This is the housing of a surface-mounted door closer: it holds the oil and carries the mechanism on the door. Measure x from the spindle's axis.

- A 32 mm piston slides along x, 31.5 mm off the door. Flush plugs, M34x1 and M34x1.5, close the ends at x = -75 and +189.
- The spindle crosses it 23 mm off the door, in 14x20x12 needle bearings that start 17.5 mm above and below the piston's axis. Its 20.2 mm gear drops in from the top, under an M25x1 cap that holds the upper bearing.
- Four M6x0.75 needles with 8.3 mm heads close 2.5 mm seats and meter bore ports at x = -61.5, -40.5, -27 and +53. Free ports lie at +36.
- A spring collar slides in the long end on two 7.7 mm lugs.

Oil reaches 6.3 MPa. Fixing is by four 5 mm countersunk wood screws. Limits are 330 mm long and 60 mm deep; 50,000 a year.

At 50,000 a year, with oil ways, bosses and feet in one piece, this is a die casting in A380 aluminium, machined and painted.

The barrel has a 20 mm outside radius round the 32 mm bore, so 4 mm of wall in front. It thins to 2 mm behind the plug's thread: 6.3 × 17/2 = 54 MPa, which A380 carries. The back is cored out, with 2° of draft, to keep walls even. Ribs stay only where drillings run.

Six ports and five galleries join bore and valves. Each starts at a reamed 3.95 mm mouth, and a 4 mm ball driven in shuts it. The needles sit two on top and two below, each under a lip staked from the casting.

15° cones lead piston ring and spring into the bore. Two 8 mm grooves guide the collar's lugs. An 18 mm foot at each end sinks two screw heads, for 300 mm overall and 51.5 mm of depth.

CAD program (CadQuery, mm):

```python
"""Body."""

from math import cos, radians, sin, tan
import cadquery as cq

LEFT, RIGHT = -75, 189
BORE_Y, SPINDLE_Y = -31.5, -23
BARREL_R, BACK_HALF, STEP = 20, 22, 2
DRAFT = 1
PAD_L, PAD_H = 10, 1
FOOT_L, FOOT_HALF, FOOT_EDGE, FOOT_CROWN, FOOT_R = 18, 16.5, 6, 9.5, 0.8
FOOT_HOLES = [(x, z) for x in (LEFT - 9.5, RIGHT + 9.5) for z in (8.5, -8.5)]
FOOT_SINK_D = 11.5
FOOT_SINK_Y = -6
SCREW_HOLE = 5.5
SCREW_HEAD = 9.2
BOSS_D, BOSS_TOP, LOWER_BOSS_D, BOSS_BOTTOM = 35, 27, 33, -29.5
SEAL_BOSS_D, SEAL_BOSS_Z, BOSS_DRAFT = 24, -32.8, 10  # holds the lower seal
FLATS, FLAT_Z = [(-38, 22), (45, 61)], BACK_HALF - 0.6
WALL, END_WALL, BORE_WALL, POCKET_DRAFT = 4, 4.5, 3, 2
BORE_D, BORE_END, BORE_LEAD_ANGLE = 32, 56, 15  # a cone at each end of the bore leads in the piston's ring and the outer spring
PLUG_THREAD, FINE_PITCH, PLUG_L = 34, 1.5, 10  # M34x1.5
END_PITCH = 1  # M34x1 at the pressure end: the piston's ring passes clear of its crests, and oil round the piston to the latch port
PLUG_FLANGE_D = 37
PLUG_FLANGE_L = 1.2
PLUG_GLAND_D = 35.2
PLUG_GROOVE = (2.2, 4.9)
PLUG_TAPPED = PLUG_L + 1.5 * FINE_PITCH
PLUG_DRILLED = PLUG_TAPPED + 2.5
CAP_THREAD, CAP_PITCH, CAP_TAPPED, CAP_DRILLED = 25, 1, 10.9, 12.5  # M25x1
PILOT_D, PILOT_L, CAP_GLAND_D, CAP_GLAND_L = 26, 4, 30, 1.15  # the pilot centres the cap; face gland for O-ring 26x1.5
BEARING_D = 20
BEARING_L = 12
BEARING_Z = 17.5
BEARING_SEAT_D = BEARING_D - 0.03
GEAR_ROOM_D = 22.5
SEAL_D, SEAL_L, LIP_D = 16.4, 2, 14.5  # gland for O-ring 14x1.5
LEAD_IN, LEAD_ANGLE = 0.45, 30  # where an O-ring enters its bore
VALVE_Y, MOUTH_D = -11.5, 8.5
VALVE_FACE = FLAT_Z - (VALVE_Y - SPINDLE_Y) * tan(radians(DRAFT))
DELAY_X, BACKCHECK_X = -27, 53
LATCH_X, VALVE_PAD, VALVE_PAD_D = -61.5, 4, 13
VALVES = {"delay": (DELAY_X, 1), "backcheck": (BACKCHECK_X, 1),  # x, and top or bottom face
          "closing": (DELAY_X, -1), "latch": (LATCH_X, -1)}
VALVE_PLANES = [cq.Plane((x, VALVE_Y, min(0, side * VALVE_PAD)), (1, 0, 0), (0, 0, side)) for x, side in VALVES.values()]
MOUTH_Z, NEEDLE_THREAD, NEEDLE_PITCH, TAPPED_Z, SEAT_Z, SEAT_D, SEAT_END = 13, 6, 0.75, 6, 4.5, 2.5, -1  # a shut needle's head is 1.5 off the mouth's floor
SEAT_DRILL, REAMED_Z = SEAT_D - 0.2, 0  # the seats are reamed
NEEDLE_TOP = 18.5
NEEDLE_LIFT, STAKE_D, STAKE_BORE, STAKE_T = 1.5, 9.8, 7.2, 0.5  # a ring punch stakes a lip over each needle, which stops it two turns out
BALL_D, BALL_GRIP, BALL_SEAT_L = 4, 0.05, 4.5  # a ball driven into its reamed mouth shuts each drilling
BALL_SEAT_D = BALL_D - BALL_GRIP
PORT_D, GALLERY_Z, SWEEP_X, FREE_X, RISER_Y, CROWN_Z, RETURN_Z = 1.5, 7, -40.5, 36, -11.3, 14.3, -9.5
SWEEP_Z = -GALLERY_Z - VALVE_PAD
END_MOUTH = cq.Vector(LEFT, -14.5, -13.4)  # on the end face, clear of the foot and the plug
SLANT, SLANT_OFFSET, RETURN_D = 12, 2.2, 3.2  # of the backcheck valve's outlet and the return, which cross valve and riser off centre
LOW_RIB_Y, RIB_Y, MID_RIB_Y, TALL_RIB_Y, RIB, SEAT_RIB = -7.7, -4.5, -3, -1.5, 3.5, 4.5  # the ribs' tops, and their half widths round a drilling and round a ball
END_RIB, MOUTH_RIB = 4, 6.5  # leave a wall of 2 or more round the end gallery, and between the latch valve's mouth and the slot beside that gallery
FLARE, FLARE_END = 1.5, DELAY_X - 5  # the pocket's side slants with the end gallery, and keeps that slot wide enough for the die


def drilling(through, way, d, before, after, seat=BALL_SEAT_L):
    """Its mouth, drill, depth and the depth of its ball's seat; way is a vector, or a heading from +x."""
    way = way.normalized() if isinstance(way, cq.Vector) else cq.Vector(cos(radians(way)), sin(radians(way)), 0)
    return cq.Plane(cq.Vector(through) - way * before, normal=way * -1), d, before + after, seat


PORTS = [drilling((LATCH_X, RIB_Y, 0), -90, PORT_D, 0, 13),
         drilling((SWEEP_X, RIB_Y, SWEEP_Z), -90, PORT_D, 0, 17.5),
         drilling((DELAY_X, RIB_Y, 0), -90, PORT_D, 0, 13),
         drilling((BACKCHECK_X, RIB_Y, 1.5), -90, 2, 0, 13),
         *[drilling((FREE_X, RIB_Y, side * CROWN_Z), -90, 3, 0, 25.5) for side in (1, -1)]]  # one at the crown for either hand of door
GALLERIES = [drilling(END_MOUTH, cq.Vector(DELAY_X, VALVE_Y, SWEEP_Z) - END_MOUTH, 3.85, 1, 45.5, 9.5),  # joins the latch valve, the sweep port and the closing valve
             drilling((DELAY_X, VALVE_Y + 2.5, GALLERY_Z), -21, 2.5, 10, 21),  # from the delay valve to the pinion's room
             drilling((BACKCHECK_X, VALVE_Y + SLANT_OFFSET, GALLERY_Z), 180 + SLANT, 2.5, 10.5, 18),  # from the backcheck valve to the riser
             drilling((FREE_X, RISER_Y + SLANT_OFFSET, RETURN_Z), 180 + SLANT, RETURN_D, 7.5, 30),  # from the riser to the pinion's room, under its air
             drilling((FREE_X, RISER_Y, -CROWN_Z), cq.Vector(0, 0, 1), RETURN_D, 8, 2 * CROWN_Z, 5)]  # the riser joins the two crown ports
RIBS = [*[(x - half, x + half, *sorted((25 * side, -past * side)), RIB_Y, None)
          for (x, side), half, past in zip(VALVES.values(), (6, 6, 5, 5), (SEAT_RIB, 2.5, SEAT_RIB, SEAT_RIB))],
        (LEFT, LATCH_X, -25, END_MOUTH.z + SEAT_RIB, END_MOUTH.y + SEAT_RIB, None), (LATCH_X, LATCH_X + MOUTH_RIB, -25, SWEEP_Z, RIB_Y, None),
        (SWEEP_X - 4, SWEEP_X + 4, SWEEP_Z - 4, SWEEP_Z + 4, RIB_Y, None), (LEFT, DELAY_X, -25, SWEEP_Z, -17, None),
        (DELAY_X - 17, DELAY_X - 2, GALLERY_Z - SEAT_RIB, GALLERY_Z + SEAT_RIB, TALL_RIB_Y, GALLERIES[1]), (DELAY_X, -5, GALLERY_Z - RIB, GALLERY_Z + RIB, -6.5, None),
        (BACKCHECK_X + 3, BACKCHECK_X + 15, GALLERY_Z - SEAT_RIB, GALLERY_Z + SEAT_RIB, MID_RIB_Y, GALLERIES[2]), (FREE_X, BACKCHECK_X, GALLERY_Z - 3, GALLERY_Z + 3, -7, None),
        (FREE_X + 3, FREE_X + 13, RETURN_Z - SEAT_RIB, RETURN_Z + SEAT_RIB, MID_RIB_Y, GALLERIES[3]),
        *[(x, FREE_X + 5, RETURN_Z - RIB, RETURN_Z + RIB, y, None) for x, y in ((5, LOW_RIB_Y), (FREE_X - 11, RIB_Y))],
        (FREE_X - RIB, FREE_X + RIB, -25, 25, LOW_RIB_Y, None),
        *[(FREE_X - 4.2, FREE_X + 4.2, *sorted((25 * side, (CROWN_Z - SEAT_RIB) * side)), RIB_Y, None) for side in (1, -1)]]
THRUST_L = 4.5
RECESS_L = 4
COLLAR_T = 5
POWER_TRAVEL = 21.5
STOP_Z = -THRUST_L - COLLAR_T - POWER_TRAVEL
GUIDE_D = 8
GUIDE_Z = 13.2
GUIDE_L = PLUG_L - RECESS_L - STOP_Z + 1.5


def turned(plane, profile):
    """A profile of radii and heights, revolved about the plane's normal."""
    upright = cq.Plane(plane.origin, plane.xDir, plane.yDir * -1)
    return cq.Workplane(upright).polyline(profile).close().revolve(360, (0, 0, 0), (0, 1, 0))


def drilled(plane, d, depth):
    """A hole along -z of the plane, ending in a 118 degree point."""
    point = d / 2 / tan(radians(59))
    return turned(plane, [(0, 0), (0, -depth - point), (d / 2, -depth), (d / 2, 0)])


def rounded_rect(width, height, r):
    """A sketch of a rectangle with rounded corners."""
    return cq.Sketch().rect(width, height).vertices().fillet(r)


def pocket():
    """The core of the back, less a wall round the bores and oil ways."""
    side = BACK_HALF - WALL + 0.25
    depth = -SPINDLE_Y - STEP
    flare_in = 2 * FLARE_END - LATCH_X  # the slant runs on into the pocket
    flare = (
        cq.Workplane("XZ")
        .polyline([(LATCH_X, 0), (LATCH_X, -side - FLARE), (flare_in, -side + FLARE), (flare_in, 0)])
        .close()
        .extrude(depth, taper=POCKET_DRAFT)
    )
    core = (
        cq.Workplane("XZ", origin=((LEFT + RIGHT) / 2, 0, 0))
        .placeSketch(rounded_rect(RIGHT - LEFT - 2 * END_WALL, 2 * side, 3))
        .extrude(depth, taper=POCKET_DRAFT)
        .union(flare)
        .cut(cq.Workplane("YZ", origin=(LEFT, BORE_Y, 0)).circle(BORE_D / 2 + BORE_WALL).extrude(RIGHT - LEFT))
        .cut(cq.Workplane("XY", origin=(0, SPINDLE_Y, -BACK_HALF)).circle(CAP_THREAD / 2 + BORE_WALL).extrude(2 * BACK_HALF))
    )
    for x0, x1, z0, z1, y, slanting in RIBS:
        rib = (
            cq.Workplane("XZ", origin=((x0 + x1) / 2, y, (z0 + z1) / 2))
            .placeSketch(rounded_rect(x1 - x0, z1 - z0, 2))
            .extrude(y - SPINDLE_Y, taper=-POCKET_DRAFT)
        )
        if slanting:  # a face square to the drill
            rib = rib.intersect(cq.Workplane(slanting[0]).rect(200, 200).extrude(-100))
        core = core.cut(rib)
    mouth, flank = GALLERIES[0][0], 2 * END_RIB  # a round-topped rib follows the end gallery from valve to valve
    base = END_RIB + flank * tan(radians(POCKET_DRAFT))
    end_rib = (
        cq.Workplane(cq.Plane(mouth.origin, cq.Vector(0, 1, 0).cross(mouth.zDir), mouth.zDir))
        .workplane(offset=LEFT - LATCH_X)
        .moveTo(-END_RIB, 0)
        .threePointArc((0, END_RIB), (END_RIB, 0))
        .lineTo(base, -flank)
        .lineTo(-base, -flank)
        .close()
        .extrude(LATCH_X - DELAY_X)
    )
    return core.cut(end_rib)


def body_blank():
    """The die casting before its bores are cored."""
    slope = tan(radians(DRAFT))
    crown = (BORE_Y - BARREL_R * sin(radians(DRAFT)), BARREL_R * cos(radians(DRAFT)))
    step = (SPINDLE_Y - STEP, crown[1] + (SPINDLE_Y - STEP - crown[0]) * slope)
    upper = [(0, BACK_HALF + SPINDLE_Y * slope), (SPINDLE_Y, BACK_HALF), step]
    lower = [(y, -z) for y, z in upper]
    body = (
        cq.Workplane("YZ", origin=(LEFT - FOOT_L, 0, 0))
        .moveTo(*crown)
        .threePointArc((BORE_Y - BARREL_R, 0), (crown[0], -crown[1]))
        .polyline(lower[::-1] + upper, includeCurrent=True)
        .close()
        .extrude(RIGHT - LEFT + 2 * FOOT_L)
    )
    # drafted end faces
    back = -BORE_Y * slope
    body = body.intersect(
        cq.Workplane("XY", origin=(0, 0, -BOSS_TOP))
        .polyline([(LEFT - back, 0), (LEFT + back, 2 * BORE_Y), (RIGHT - back, 2 * BORE_Y), (RIGHT + back, 0)])
        .close()
        .extrude(2 * BOSS_TOP)
    )
    for x0, x1 in FLATS:  # shallow flats round the valves
        flat = (
            cq.Workplane("YZ", origin=(x0, 0, 0))
            .polyline([(0, FLAT_Z + SPINDLE_Y * slope), (0, BOSS_TOP), (SPINDLE_Y - STEP, BOSS_TOP), (SPINDLE_Y - STEP, FLAT_Z), (SPINDLE_Y, FLAT_Z)])
            .close()
            .extrude(x1 - x0)
        )
        body = body.cut(flat).cut(flat.mirror("XY"))
    spindle = cq.Workplane("XY", origin=(0, SPINDLE_Y, 0))
    body = (
        body.union(spindle.circle(BOSS_D / 2).extrude(BOSS_TOP))
        .union(cq.Workplane("XY", origin=(0, SPINDLE_Y, 0)).circle(LOWER_BOSS_D / 2).extrude(BOSS_BOTTOM))
        .union(
            cq.Workplane(cq.Plane((0, SPINDLE_Y, BOSS_BOTTOM), normal=(0, 0, -1)))
            .circle(SEAL_BOSS_D / 2)
            .extrude(BOSS_BOTTOM - SEAL_BOSS_Z, taper=BOSS_DRAFT)
        )
    )
    for plane in VALVE_PLANES[2:]:  # pads for the lower valves
        height = VALVE_PAD + 1
        body = body.union(
            cq.Workplane(plane)
            .workplane(offset=VALVE_FACE - height)
            .circle(VALVE_PAD_D / 2 + height * tan(radians(BOSS_DRAFT)))
            .extrude(height, taper=BOSS_DRAFT)
        )
    # the back stands clear of the door between two pads
    body = body.cut(
        cq.Workplane("XZ", origin=((LEFT + RIGHT) / 2, 0, 0))
        .rect(RIGHT - LEFT - 2 * PAD_L, 3 * BACK_HALF)
        .extrude(PAD_H, taper=45)
    )
    for end, way in ((LEFT, -1), (RIGHT, 1)):
        arched = (
            cq.Workplane("YZ", origin=(end - FOOT_L - 1, 0, 0))
            .moveTo(-FOOT_EDGE, FOOT_HALF)
            .threePointArc((-FOOT_CROWN, 0), (-FOOT_EDGE, -FOOT_HALF))
            .lineTo(0, -FOOT_HALF - 1)
            .lineTo(0, FOOT_HALF + 1)
            .close()
            .extrude(2 * (FOOT_L + 1))
        )
        foot = (
            cq.Workplane("XZ", origin=(end + way * (FOOT_L - WALL) / 2, 0, 0))
            .placeSketch(rounded_rect(FOOT_L + WALL, 2 * FOOT_HALF, 2 * FOOT_R))
            .extrude(FOOT_CROWN + 1, taper=2 * DRAFT)
            .intersect(arched)
            .faces("<Y")
            .edges()
            .fillet(FOOT_R)
        )
        body = body.union(foot)
    throat = SCREW_HOLE / 2 + 0.2
    sink = (
        cq.Workplane("XY")
        .polyline([(0, 0), (0, -FOOT_CROWN), (FOOT_SINK_D / 2, -FOOT_CROWN), (SCREW_HEAD / 2 + 1, FOOT_SINK_Y - 1),
                   (throat, FOOT_SINK_Y + SCREW_HEAD / 2 - throat), (SCREW_HOLE / 2, 0)])
        .close()
        .revolve(360, (0, 0, 0), (0, 1, 0))
    )
    for x, z in FOOT_HOLES:
        body = body.cut(sink.translate((x, 0, z)))
    return body.cut(pocket())  # the back is cored out to a wall round the bores and oil ways


def lead_in(plane, d, z, size=LEAD_IN, angle=LEAD_ANGLE):
    """Chamfers a bore whose mouth lies at z from the plane."""
    depth = size / tan(radians(angle))
    return turned(plane, [(0, z - depth), (d / 2, z - depth), (d / 2 + size, z), (d / 2 + size, z + size), (0, z + size)])


staked = True

body = body_blank()
body = body.cut(cq.Workplane("YZ", origin=(BORE_END, BORE_Y, 0)).circle(BORE_D / 2).extrude(LEFT - BORE_END))
for end, way, core, run in ((LEFT, -1, PLUG_THREAD - END_PITCH, PLUG_DRILLED), (RIGHT, 1, PLUG_THREAD - FINE_PITCH, RIGHT - BORE_END)):
    plane = cq.Plane((end + way, BORE_Y, 0), normal=(way, 0, 0))
    for d, depth in ((PLUG_FLANGE_D + 0.2, PLUG_FLANGE_L), (PLUG_GLAND_D, PLUG_GROOVE[1]), (PLUG_THREAD, PLUG_TAPPED), (core, run)):
        body = body.cut(cq.Workplane(plane).circle(d / 2).extrude(-depth - 1))
    body = body.cut(lead_in(plane, PLUG_GLAND_D, -PLUG_FLANGE_L - 1))
    body = body.cut(lead_in(plane, BORE_D, -run - 1, (core - BORE_D) / 2, BORE_LEAD_ANGLE))
for z in (GUIDE_Z, -GUIDE_Z):
    body = body.cut(cq.Workplane("YZ", origin=(RIGHT, BORE_Y, z)).circle(GUIDE_D / 2).extrude(-GUIDE_L))

seat = BOSS_TOP + BEARING_Z
for d, depth in ((CAP_GLAND_D, CAP_GLAND_L), (PILOT_D, PILOT_L), (CAP_THREAD, CAP_TAPPED), (CAP_THREAD - CAP_PITCH, CAP_DRILLED), (GEAR_ROOM_D, seat),
                 (BEARING_SEAT_D, seat + BEARING_L), (SEAL_D, seat + BEARING_L + SEAL_L), (LIP_D, BOSS_TOP - SEAL_BOSS_Z)):
    body = body.cut(cq.Workplane("XY", origin=(0, SPINDLE_Y, BOSS_TOP)).circle(d / 2).extrude(-depth))

for plane in VALVE_PLANES:
    top = cq.Workplane(plane).workplane(offset=BACK_HALF).plane
    for d, z in ((MOUTH_D, MOUTH_Z), (NEEDLE_THREAD, TAPPED_Z), (NEEDLE_THREAD - NEEDLE_PITCH, SEAT_Z), (SEAT_D, REAMED_Z)):
        body = body.cut(cq.Workplane(top).circle(d / 2).extrude(z - BACK_HALF))
    body = body.cut(lead_in(top, MOUTH_D, VALVE_FACE - BACK_HALF))
    body = body.cut(drilled(top, SEAT_DRILL, BACK_HALF - SEAT_END - plane.origin.z))

for mouth, d, depth, ball_seat in PORTS + GALLERIES:
    body = body.cut(drilled(mouth, BALL_SEAT_D, ball_seat)).cut(drilled(mouth, d, depth))

if staked:
    for plane in VALVE_PLANES:
        lip = cq.Workplane(plane).workplane(offset=NEEDLE_TOP + NEEDLE_LIFT + STAKE_T).plane
        body = (
            body.union(cq.Workplane(lip).circle(STAKE_D / 2).extrude(-STAKE_T))
            .cut(cq.Workplane(lip).circle(STAKE_BORE / 2).extrude(-STAKE_T))
            .cut(cq.Workplane(lip).circle(STAKE_D / 2).extrude(2 * STAKE_T))
        )

result = body
```
